The cart's electrics hang under its solar roof, and I need the one piece that carries them. It spans two roof bearers of 25.4 mm square tube, 744.6 mm apart between faces, and is welded to both. Its underside is 9 mm below the bearers' centre line. Panels lie directly on the bearers, so nobody can reach in from above.

Six units are screwed on from below, each by two M5 screws set along the span. From the middle (along, forward; screw spacing), in mm:
- power module (0, 15; 164)
- charge controller (-220, 47; 146)
- breaker (200, -35; 84)
- negative post (-150, -67; 44)
- two fuses (-235, -63; 36) and (300, 40; 36)

They reach 88 mm back and 85 mm forward, and weigh 2 kg with their cables. The cart jolts over ruts. Damp air, no direct rain.

The load is light but the span is long. Reckoned as hinged at both ends, a flat 2 mm sheet, 190 mm wide, would sag about 8 mm under itself and the units. Folding both long edges up to 20 mm raises its second moment of area from 127 to about 8,100 mm⁴, and the sag falls to some 0.14 mm, with the weight of the lips counted. The welded ends make both figures smaller.

The lips point up, so the underside stays flat for the units. They end 1.7 mm below the panels, which lie 21.7 mm above the tray's underside. The width of 190 mm covers every unit, with 7 mm to spare at the rear.

Since the top is out of reach, the nuts have to stay in the sheet. Twelve 6.4 mm holes take M5 self-clinching nuts, pressed in before the tray goes up. S235 sheet is laser cut and folded twice, cut to fit between the bearers, then welded and painted with the frame.

The model, in build123d:

```python
"""Tray. A shallow channel between the roof bearers; the electrics hang beneath it."""

from build123d import *

BOTH = (1, -1)
CLINCH_HOLE = 6.4  # for an M5 self-clinching nut
TUBE = 25.4
BEARER_X = 385
TRAY_T = 2
TRAY_W = 190
TRAY_LIP = 20
TRAY_L = 2 * BEARER_X - TUBE
HUNG = {  # x and y from the tray's middle, distance of its two screws
    "Power module": (0, 15, 164), "Charge controller": (-220, 47, 146), "Breaker": (200, -35, 84),
    "Negative post": (-150, -67, 44), "Panel fuse": (-235, -63, 36), "Charge fuse": (300, 40, 36),
}
TRAY_HOLES = [(x + k * span / 2, y) for x, y, span in HUNG.values() for k in BOTH]

with BuildPart() as piece:
    with BuildSketch(Plane.YZ) as section:
        Rectangle(TRAY_W, TRAY_LIP, align=(Align.CENTER, Align.MIN))
        fillet(section.vertices().group_by(Axis.Y)[0], 2 * TRAY_T)
        with Locations((0, TRAY_T)):
            RectangleRounded(TRAY_W - 2 * TRAY_T, 2 * TRAY_LIP, TRAY_T, align=(Align.CENTER, Align.MIN), mode=Mode.SUBTRACT)
    extrude(amount=TRAY_L / 2, both=True)
    with Locations(*TRAY_HOLES):
        Hole(CLINCH_HOLE / 2)

result = piece.part
```
